Each eye of an animatronic face turns ±30° about an upright axle, in ten shows a day. Ten axles a year. Heights are from the underside of the eye's nylon fork.
- Fork: lower cheek 0 to 7.15, upper cheek 18.55 to 22. Both are reamed to 4 mm in line.
- Between them, a fixed brass sleeve 10.8 long, reamed to 4 mm. The fork has 0.6 of end play on it, which must remain.
- The axle turns with the fork and runs in the sleeve with about 0.05 play.
- Load: 30 N across, from a finger on the eye.
- A ball encloses it all, with 5 mm free below the fork and 7 above. For service the axle must leave downward through a 6 mm hole, pushed by a 2.5 mm drift from above.

The axle must hold to the fork yet never squeeze it. A screw would pull the cheeks together and use up the end play, so the axle is a headed pin, pressed in below and clipped above.

It is turned from 303 stainless, which machines well and runs cleanly in brass. A seat of 4.03 mm, 6 mm long, is a light press in the lower cheek. With its short taper it ends 0.75 mm before the inside of that cheek, so it never enters the gap. The rest is 3.95 mm and runs free in the sleeve.

The head is 5.5 mm across and 1 mm high: it stops the axle at the cheek, yet passes the 6 mm hole. A 3.2 mm groove takes an E-clip 0.3 mm above the upper cheek. The whole pin is 25.35 mm long, with a chamfered tip.

As a beam between the middles of the cheeks, 30 × 16.7 / 4 = 125 N·mm gives 21 MPa.

CAD program (FreeCAD, mm):

```python
"""Eye axle. Pushed up through the hub's fork and the sleeve, and clipped above them.
z = 0 is the outer face of its head, 1 mm below the fork's underside; HUB_TOP and HUB_FOOT count from the middle of the eye."""

import FreeCAD as App
import Part
from FreeCAD import Vector

LEAD_IN = 0.4  # chamfer at a bore or a shaft's end
CLIP = {3.2: (7, 0.6), 4: (9, 0.7)}  # DIN 6799, by its groove: across, thick
RUN = 0.05  # of a turned pin in its reamed hole, and of a clip in its groove
GAP = 0.3
SLEEVE_BORE = 4
HUB_TOP = 10
HUB_FOOT = -12
AXLE_HEAD_D, AXLE_HEAD, AXLE_SEAT, AXLE_PRESS, AXLE_CLIP, AXLE_TIP = 5.5, 1, 6, 0.03, 3.2, 1.4
AXLE_R, AXLE_SEAT_R = (SLEEVE_BORE - RUN) / 2, (SLEEVE_BORE + AXLE_PRESS) / 2
AXLE_GROOVE = AXLE_HEAD + HUB_TOP - HUB_FOOT + GAP  # from the outer face of its head
AXLE_L = AXLE_GROOVE + CLIP[AXLE_CLIP][1] + RUN + AXLE_TIP
AXLE_PROFILE = [(AXLE_HEAD_D / 2, 0), (AXLE_HEAD_D / 2, AXLE_HEAD), (AXLE_SEAT_R, AXLE_HEAD), (AXLE_SEAT_R, AXLE_HEAD + AXLE_SEAT),
                (AXLE_R, AXLE_HEAD + AXLE_SEAT + LEAD_IN), (AXLE_R, AXLE_L - LEAD_IN), (AXLE_R - LEAD_IN, AXLE_L)]


def clip_groove(d, start):
    """The groove for a DIN 6799 clip: its middle along the pin, its width and its diameter."""
    wide = CLIP[d][1] + RUN
    return start + wide / 2, wide, d


corners = [Vector(r, 0, z) for r, z in [(0, 0), *AXLE_PROFILE, (0, AXLE_L)]]
profile = Part.Face(Part.makePolygon(corners + corners[:1]))
part = profile.revolve(Vector(0, 0, 0), Vector(0, 0, 1), 360)

middle, wide, root = clip_groove(AXLE_CLIP, AXLE_GROOVE)
foot = Vector(0, 0, middle - wide / 2)
groove = Part.makeCylinder(AXLE_HEAD_D / 2, wide, foot).cut(Part.makeCylinder(root / 2, wide, foot))

result = part.cut(groove)
Part.show(result)
```
